A robot hangs from the roof of a standing frame. This beam joins two posts at the top, and two bearers that carry the robot's rails end against its inner face.

Positions are from the middle of the beam.
- The posts' facing sides are at 625 mm left and right. At each, two M6 screws reach 14 mm out of the post, 12.5 mm above and below the beam's middle.
- The bearers, 50 mm high and 25 mm wide, meet the inner face at 220 mm left and right. Each is held by two M6 x 16 screws, 12.5 mm above and below the middle, with heads 13.6 mm across. They are tightened with a 4 mm hex key from outside, once the bearer is in place.
- Each bearer puts up to 100 N on the beam.
- M5 fixings for brackets and a sign must be able to shift along the underside.
- Dry indoor use. Two a year.

Fixings that shift and screw heads that must disappear both call for slots, so I saw the beam from standard 25 x 50 mm slotted aluminium profile and stand it on edge. It is 1250 mm long, the distance between the posts.

The profile's two cores lie 25 mm apart, just where the posts' screws come. They are tapped M6, 20 mm deep, for the 14 mm of screw. Two screws at each end stop the beam from turning.

The heads of the bearers' screws slide into the slots of the inner face. A 5 mm hole right through the beam at each of the four heads lets the 4 mm key in from outside.

Two loads of 100 N, each 405 mm from an end, bend the beam by about 0.8 mm, with a second moment of some 130,000 mm⁴. That is little enough to need no deeper section.

The model, in CadQuery:

```python
"""Roof beam. Its middle is the origin; here its length runs along Z and its height along X."""

import cadquery as cq

SIDES = (-1, 1)
MODULE, PROFILE_R, CORE_D, CORE_THREAD, CORE_TAP = 25, 1.5, 5, 6, 20
SLOT_W, SLOT_LIP, SLOT_INNER, SLOT_KNEE, SLOT_FLOOR, SLOT_DEPTH = 6.5, 2, 14, 3.8, 6.6, 7.5
PROFILE_VOID = [(7.5, 3.3), (3.6, 7.2), (3.6, 10.5)]  # a quarter of the void between the two cores
FRAME_W = 1350
BEARER_X = 220
KEY_HOLE = 5
CROSS_L = FRAME_W - 4 * MODULE
CORES = (-MODULE / 2, MODULE / 2)


def bar(outline, length):
    """A closed outline, extruded over the length of the beam."""
    return cq.Workplane("XY", origin=(0, 0, -length / 2)).polyline(outline).close().extrude(length)


def tap(body, d, depth, z):
    """A metric thread in each core, plain at its major diameter."""
    threads = cq.Workplane("XY", origin=(0, 0, z)).pushPoints([(x, 0) for x in CORES]).circle(d / 2).extrude(depth)
    return body.cut(threads)


def frame_profile(modules, length):
    half = [(SLOT_W / 2, 0), (SLOT_W / 2, -SLOT_LIP), (SLOT_INNER / 2, -SLOT_LIP), (SLOT_INNER / 2, -SLOT_KNEE), (SLOT_FLOOR / 2, -SLOT_DEPTH)]
    slot = bar([(-x, y) for x, y in half] + half[::-1], length)
    upper = PROFILE_VOID + [(-x, y) for x, y in PROFILE_VOID[::-1]]
    void = bar(upper + [(-x, -y) for x, y in upper], length)
    cores = (
        cq.Workplane("XY", origin=(0, 0, -length / 2))
        .pushPoints([(x, 0) for x in CORES])
        .circle(CORE_D / 2)
        .extrude(length)
    )

    body = cq.Workplane("XY").box(modules * MODULE, MODULE, length).edges("|Z").fillet(PROFILE_R)
    for s in SIDES:
        facing = slot.rotate((0, 0, 0), (0, 0, 1), 90 - 90 * s)
        for x in CORES:
            body = body.cut(facing.translate((x, s * MODULE / 2, 0)))
        end_slot = slot.rotate((0, 0, 0), (0, 0, 1), -90 * s)
        body = body.cut(end_slot.translate((s * modules * MODULE / 2, 0, 0)))
    return body.cut(cores).cut(void)


length = CROSS_L
modules = 2
key_holes = (-BEARER_X, BEARER_X)

part = frame_profile(modules, length)
for z in (-length / 2, length / 2 - CORE_TAP):
    part = tap(part, CORE_THREAD, CORE_TAP, z)

keys = (
    cq.Workplane("XZ", origin=(0, MODULE / 2, 0))
    .pushPoints([(x, at) for at in key_holes for x in CORES])
    .circle(KEY_HOLE / 2)
    .extrude(MODULE)
)

result = part.cut(keys)
```
